Ordinary electrics sit above the cylinder space of a gas cabinet, and this plate keeps gas from them: it may open only into an extraction box, 150 x 250 mm inside, centred 249 mm from the front. It fits between sides 898 mm apart and a front and back 446 mm apart, joins header and back 38 and 31 mm above its underside, and is lapped 12.5 mm by sealed doors; under it, 34 mm back, hang two door-stay anchors, 80 mm wide and 44 deep, each pulled 362 N sideways and 308 N forward, 19.5 mm below. A 120 mm square fan and a 32 mm detector, 289 and 174 mm back, come out downward behind a screwed guard, 2 x 10 mm rail tabs enter 320 mm either side of centre, 424 mm back, a door strike and two earth studs hang below, and power supply, alarm board, three earth studs and ten cable ties stand on top; 400 a year.

The door stays set the thickness. Sideways, each anchor tips with 362 × 20.5 = 7.4 Nm. If half of that goes into the sheet at either end, over the anchor's 44 mm, 2 mm DC01 sees 3710 / (44 × 2² / 6) = 126 MPa. The forward pull, shared likewise over the anchor's 80 mm, adds 308 × 20.5 / 2 / (80 × 2² / 6) = 59 MPa at right angles. At two of the anchor's corners one stretches the sheet where the other squeezes it, which counts as √(126² + 126 × 59 + 59²) = 164 MPa. DC01 may yield at 140 MPa, so the sheet as drawn is too weak there, and a test on one batch would not clear the next. The plate must be made of 2 mm S235, which holds 235 MPa; the stays' pull on it is still to be tested. A 1 mm sheet would see about 650 MPa.

The plate is laser cut and folded into a tray with 55 mm flanges. They stand up, so the doors can seal against the front one. The tray is 897 mm wide, which leaves 0.5 mm of sealant at each side, and its corners are welded shut.

The one opening is 130 × 210 mm, 5 mm wider than the fan on each side, so fan and detector pass through it. The guard's four nuts lie inside the box, where a leak does no harm. Studs and standoffs are clinched and fill their holes, and sealant closes the rail slots and screw threads. Box and anchors are welded on before powder coating.

The model, in CadQuery:

```python
"""Partition. Keeps gas from the electrics: it opens only into the fan box. Its corners are welded shut, and polyurethane
adhesive sealant fills its rim, the rails' slots and the threads through it; seams and beads are not drawn.
y = 0 is the face of the cabinet's doors, 41 mm in front of the plate's own front; z = 0 is its underside"""

import math

import cadquery as cq

WIDTH, BODY_DEPTH, HEIGHT, FRONT = 900, 450, 1800, 40
HALF, REAR = WIDTH / 2, FRONT + BODY_DEPTH
THIN, MID, THICK = 1, 2, 3  # sheet thicknesses; a bend's inside radius is one thickness unless another is given
HEADER = 160
BACK_PLAY = 1
TRAY_PLAY = 0.5
BACK_Y = REAR - 2 * THIN - BACK_PLAY  # the back's inner face
SOFFIT = HEIGHT - HEADER
RIVET_HOLE = 4.3
M3_HOLE = 3.4
M5_HOLE = 6
SMALL_CLINCH_HOLE = 5.4
SIDES = (-1, 1)
DOOR_TOP = SOFFIT - 3.5
CATCH_X = 65
CATCH_Y = 72
STRIKE_STUD = 4
STRIKE_HOLES = [(s * 15, 40) for s in SIDES]
REBATE = 12.5  # the doors lap floor and partition by this
CEILING = DOOR_TOP - REBATE
PARTITION_H = 55
FIX_X = HALF - 18
HEADER_SCREWS = (1662, 1770)
TRAY_RIVETS_X, TRAY_RIVET_Z = (-390, -130, 130, 390), (50, 1655)
RAIL_X = 335
RAIL_W = 32
TAB_Y = -22
TAB_W = 10
TAB_PLAY = 1.6
LAMP_X = 200
BOX_Y = 290
BOX_MOUTH = (130, 210)
GUARD_HOLES = [(s * 50, t * 114) for s in SIDES for t in SIDES]
SUPPLY_AT = (320, 130)
SUPPLY_SCREW = 27.5
REMOTE_Y = 80
BOARD_AT = (200, 150)
BOARD_W = 110
BOARD_D = 80
BOARD_POST_D = 4.2
BOARD_HOLES = [(s * (BOARD_W / 2 - 5), t * (BOARD_D / 2 - 5)) for s in SIDES for t in SIDES]
EARTH_Y, EARTH_PITCH = 235, 30  # each lead has a stud of its own
EARTH_ROW = {name: (320 + EARTH_PITCH * k, EARTH_Y) for k, name in enumerate(("supply", "lid", "side"))}  # on the partition
BOND_AT = (385, 110)
TIE_ARM = 13
TIE_STUD = 4
DECK_TIES = {"mains": (358, 190, -90), "feed": (260, 228, 90), "fan": (135, 228, 90), "detector": (125, 205, -90), "sounder": (32, 75, 90), "sounder block": (145, 80, 90),
             "lamp": (LAMP_X, 80, 180), "button": (248, 74, -90), "remote block": (268, 150, 0), "remote": (355, REMOTE_Y, -90)}  # x, y and the way to the stud


def about(centre, points):
    return [(centre[0] + u, centre[1] + v) for u, v in points]


def upright(y):
    """The plane at y, with x across and z up; it faces the front."""
    return cq.Workplane("XZ", origin=(0, y, 0))


def channel(t, length, width, height):
    """A folded sheet along x, with a flange standing up on either side."""
    inside = (
        cq.Workplane("XY", origin=(0, 0, t))
        .box(length, width - 2 * t, height, centered=(True, True, False))
        .edges("|X and <Z").fillet(t)
    )
    return (
        cq.Workplane("XY")
        .box(length, width, height, centered=(True, True, False))
        .edges("|X and <Z").fillet(2 * t)
        .cut(inside)
    )


def pins(plane, d, points, reach=THICK):
    """Cutters for holes through the sheet that lies at the plane."""
    return plane.pushPoints(points).circle(d / 2).extrude(reach, both=True)


def tray(t, height, rivet_z, screws_z, catch_x):
    """Fits between sides and back, with its flanges standing up from z = 0."""
    x, near, far = HALF - THIN - TRAY_PLAY, FRONT + THIN, BACK_Y
    middle = (0, (near + far) / 2, 0)
    front_and_back = channel(t, 2 * (x - 2 * t), far - near, height).translate(middle)
    ends = channel(t, far - near - 4 * t, 2 * x, height).rotate((0, 0, 0), (0, 0, 1), 90).translate(middle)
    slots = (
        cq.Workplane("XY")
        .pushPoints([(s * (RAIL_X - (RAIL_W - MID) / 2), far + TAB_Y) for s in SIDES])
        .rect(MID + TAB_PLAY, TAB_W + TAB_PLAY)
        .extrude(t)
    )
    return (
        front_and_back.union(ends)
        .cut(pins(upright(far), RIVET_HOLE, [(u, rivet_z) for u in TRAY_RIVETS_X]))
        .cut(pins(upright(near), M5_HOLE, [(s * FIX_X, z) for s in SIDES for z in screws_z]))
        .cut(pins(cq.Workplane("XY"), STRIKE_STUD, about((catch_x, CATCH_Y), STRIKE_HOLES)))
        .cut(slots)
    )


def tie_stud(name):
    x, y, turn = DECK_TIES[name]
    return x + TIE_ARM * math.cos(math.radians(turn)), y + TIE_ARM * math.sin(math.radians(turn))


SUPPLY_HOLES = about(SUPPLY_AT, [(0, s * SUPPLY_SCREW) for s in SIDES])

mouth = (
    cq.Workplane("XY", origin=(0, BOX_Y, 0))
    .box(*BOX_MOUTH, MID, centered=(True, True, False))
    .edges("|Z").fillet(4)
)

pan = (
    tray(MID, PARTITION_H, TRAY_RIVET_Z[1] - CEILING, [HEADER_SCREWS[0] - CEILING], -CATCH_X)
    .cut(mouth)
    .cut(pins(cq.Workplane("XY"), SMALL_CLINCH_HOLE, about((0, BOX_Y), GUARD_HOLES)))
    .cut(pins(cq.Workplane("XY"), M3_HOLE, SUPPLY_HOLES))
    .cut(pins(cq.Workplane("XY"), BOARD_POST_D, about(BOARD_AT, BOARD_HOLES)))
    .cut(pins(cq.Workplane("XY"), 5, [*EARTH_ROW.values()] + [(s * BOND_AT[0], BOND_AT[1]) for s in SIDES]))
    .cut(pins(cq.Workplane("XY"), TIE_STUD, [tie_stud(name) for name in DECK_TIES]))
)

result = pan
```
